Behind the rover's tipping solar deck there is a fixed piece of deck that carries the switch plate. Design it with x from the centre line, y outwards from the rover's middle, and heights from the deck's crown.

Its top continues the deck's arch, 3700 mm radius and 620 wide. The moving deck ends at y = 322. The supports below are shaped for an underside 4 mm under the top. They take M4 at (±45, 339), and M3 at (±45, 362) and (±243, 355), all screwed from above with flush heads.

The switch plate is 72 × 56 mm, centred at (0, 373), and lies on top. Its switches and wires hang through within 47 × 34 mm, and its two M3 screws at x = ±30 need threads. Raised legs come up to 20 mm below the crown under the outer ends. A palm hits the stop switch with 100 N. Two a year.

The 4 mm between arch and supports gives the thickness, and that also lets me tap the switch plate's M3 screws straight into the sheet. I use 5052, cut by laser and rolled to 3700 mm; the holes are drilled, countersunk and tapped afterwards.

The inner edge is straight at y = 324, 2 mm from the moving deck. The outer edge is one arc, from 343 at the sides to 428 in the middle. So there is depth where the switches sit and little over the legs. At x = 310 the underside is 17 mm below the crown, just above a raised leg.

The window is 48 × 38 mm with 6 mm corners, and leaves 66 mm of sheet beside it. Taking 100 N as a load midway between screws 90 mm apart gives 2.25 N m and about 13 MPa, so the stop switch has a firm base. Six countersinks keep the top flush.

CAD program (FreeCAD, mm):

```python
"""Rear wing. Outwards from the rover's middle is -y here, and the deck's crown is at z = 451."""

import math
import FreeCAD as App
import Part
from FreeCAD import Vector

CLEAR = {2.5: 2.9, 3: 3.4, 4: 4.5, 5: 5.5}
SINK = 2.24  # ISO 10642 head across, in diameters
STRUT_TOP = (243, -355)
DECK_R = 3700
DECK_TOP = 451
DECK_W = 620
WING_T = 4
WING_Y = 324
WING_CORNER_Y = 343
WING_TIP_Y = 428
WING_SCREW_X, WING_SCREW_Y = 45, (339, 362)
BASE_AT = (0, -373)
BASE_WINDOW = (48, 38)
BASE_SCREW_X = 30


def drilled(d, depth, top=Vector(0, 0, 0)):
    return Part.makeCylinder(d / 2, depth, top - Vector(0, 0, depth))


def countersunk(m, depth):
    sink = (SINK - 1) * m / 2
    hole = drilled(CLEAR[m], depth + 0.1, Vector(0, 0, 0.1))
    head = Part.makeCone(m / 2, SINK * m / 2 + 0.1, sink + 0.1, Vector(0, 0, -sink))
    return hole.fuse(head)


def on_arch(x, y, radius=DECK_R):
    """A place on the deck's arch, square to it."""
    angle = math.degrees(math.asin(x / DECK_R))
    turn = App.Rotation(Vector(0, 1, 0), angle)
    return App.Placement(Vector(0, y, DECK_TOP - DECK_R) + turn.multVec(Vector(0, 0, radius)), turn)


def arch(inner, outer, x0, x1, y, spans):
    """The band between two radii of the deck's arch; its curves are splines through the ends of so many spans."""
    low, high = [[on_arch(x0 + (x1 - x0) * k / spans, y, r).Base for k in range(spans + 1)] for r in (inner, outer)]
    under, over = Part.BSplineCurve(), Part.BSplineCurve()
    under.interpolate(low)
    over.interpolate(high[::-1])
    return Part.Face(Part.Wire([
        under.toShape(),
        Part.makeLine(low[-1], high[-1]),
        over.toShape(),
        Part.makeLine(high[0], low[0]),
    ]))


def wing_screws():
    """(place, thread) of the screws that hold a wing down."""
    spots = [(WING_SCREW_X, -WING_SCREW_Y[0], 4), (WING_SCREW_X, -WING_SCREW_Y[1], 3), (*STRUT_TOP, 3)]
    return [(on_arch(s * x, y), m) for x, y, m in spots for s in (-1, 1)]


def wing_plan():
    half = DECK_W / 2
    left, right = Vector(-half, -WING_CORNER_Y, 0), Vector(half, -WING_CORNER_Y, 0)
    sides = Part.makePolygon([left, Vector(-half, -WING_Y, 0), Vector(half, -WING_Y, 0), right])
    tip = Part.Arc(right, Vector(0, -WING_TIP_Y, 0), left).toShape()
    return Part.Face(Part.Wire(sides.Edges + [tip]))


def make_wing_blank():
    band = arch(DECK_R - WING_T, DECK_R, -DECK_W / 2, DECK_W / 2, -WING_Y, 24)
    wing = band.extrude(Vector(0, -(WING_TIP_Y - WING_Y + 1), 0))
    wing = wing.common(wing_plan().extrude(Vector(0, 0, DECK_TOP + 1)))
    for at, m in wing_screws():
        wing = wing.cut(countersunk(m, WING_T + 1).transformed(at.toMatrix()))
    return wing


wing = make_wing_blank()

length, width = BASE_WINDOW
corner = Vector(BASE_AT[0] - length / 2, BASE_AT[1] - width / 2, DECK_TOP - WING_T - 1)
window = Part.makeBox(length, width, WING_T + 2, corner)
window = window.makeFillet(6, [e for e in window.Edges if e.BoundBox.ZLength > 1])
wing = wing.cut(window)

for s in (-1, 1):
    wing = wing.cut(drilled(3, WING_T + 1, Vector(s * BASE_SCREW_X, BASE_AT[1], DECK_TOP)))

result = wing
Part.show(result)
```
